Twelve sprung arms on a tracked robot each swing on a fixed, hardened steel pin, 15.9 mm across. We need the bearing between arm and pin, 1,200 a year. Each arm is two 8 mm steel plates, 40 mm apart, with 24 mm bored holes. It swings between two frame plates 60 mm apart, which hold the pin's ends, and it must neither rub on them with its own plates nor wander sideways. Swing is from 4 degrees down to 14 up, all day, with up to 3.5 kN across the pin. The place is flooded with mud and dirty water, so it must take grease from a gun through an M6 nipple with 5.5 mm of thread, from the side, between the arm's plates.

Slow swinging under mud suits a greased plain bearing, so this is one phosphor bronze bush through both plates, turned and reamed from bar.

Its ends are 24.04 mm, a press fit in the 24 mm holes, and the 29 mm middle sets the plates 40 mm apart. The bush is 59.6 mm long. It stands 1.8 mm proud of each arm plate and fills the 60 mm gap but for 0.4 mm, so bronze, not the arm, rubs on the frame.

The 16 mm bore widens to 17 mm in the middle as a grease recess. Grease fills it and leaves at both ends, pushing grit out. About 19 mm of plain bore remains on each side: 3,500 N over 2 × 19 × 16 mm² is under 6 MPa. Over the recess the wall is 6 mm, just enough for the nipple's thread.

CAD program (build123d, mm):

```python
"""Pivot bush."""

from math import dist
from build123d import *

ARM_GAP = 40
FRAME_GAP = 60
PIN_D = 16
BUSH_SPIGOT = 24
BUSH_D = 29
GREASE_GROOVE = (17, 16)
SPIGOT_PRESS = 0.02  # on the radius: the pivot bushes in their plates (H7/r6)
FRONT = (-1, 0, 0)
CUT = Mode.SUBTRACT


def broken(profile):
    """The corners of a turned profile; one given as (r, z, c) is chamfered by c."""
    out = []
    for before, p, after in zip(profile[-1:] + profile[:-1], profile, profile[1:] + profile[:1]):
        out += [p] if len(p) == 2 else [tuple(p[i] + (q[i] - p[i]) * p[2] / dist(p[:2], q[:2]) for i in (0, 1)) for q in (before, after)]
    return out


def outline(points):
    """A flat face; a corner given as (x, y, r) is rounded."""
    points = [p for p, q in zip(points, points[1:] + points[:1]) if dist(p[:2], q[:2]) > 1e-6]
    if sum(p[0] * q[1] - p[1] * q[0] for p, q in zip(points, points[1:] + points[:1])) < 0:
        points = points[::-1]
    face = Face(Wire.make_polygon([p[:2] for p in points]))
    for p in points:
        if len(p) == 3 and p[2]:
            face = face.fillet_2d(p[2], [min(face.vertices(), key=lambda v: dist((v.X, v.Y), p[:2]))])
    return face


def turned(profile, at=Location(), mode=Mode.ADD):
    revolve(at * (Plane.XZ * outline(broken(profile))), Axis.Z.located(at), mode=mode)


def drilled(d, places, way, depth):
    add([Solid.make_cylinder(d / 2, depth, Plane(place, z_dir=way)) for place in places], mode=CUT)


def both_ends(half):
    """A profile that is the same on both sides of z = 0."""
    return half + [(p[0], -p[1], *p[2:]) for p in half[::-1]]


PIVOT_BUSH = both_ends([(BUSH_D / 2, ARM_GAP / 2, 0.3), (BUSH_SPIGOT / 2 + SPIGOT_PRESS, ARM_GAP / 2), (BUSH_SPIGOT / 2 + SPIGOT_PRESS, FRAME_GAP / 2 - 0.2, 0.5), (PIN_D / 2, FRAME_GAP / 2 - 0.2, 0.5)])
BUSH_RECESS = both_ends([(PIN_D / 2 - 0.5, GREASE_GROOVE[1] / 2 + 4), (GREASE_GROOVE[0] / 2, GREASE_GROOVE[1] / 2)])

# Grease from its nipple fills the recess and drives the grit out at both ends
with BuildPart() as bush:
    turned(PIVOT_BUSH)
    turned(BUSH_RECESS, mode=CUT)
    drilled(6, [(BUSH_D / 2, 0, 0)], FRONT, BUSH_D / 2)

result = bush.part
```
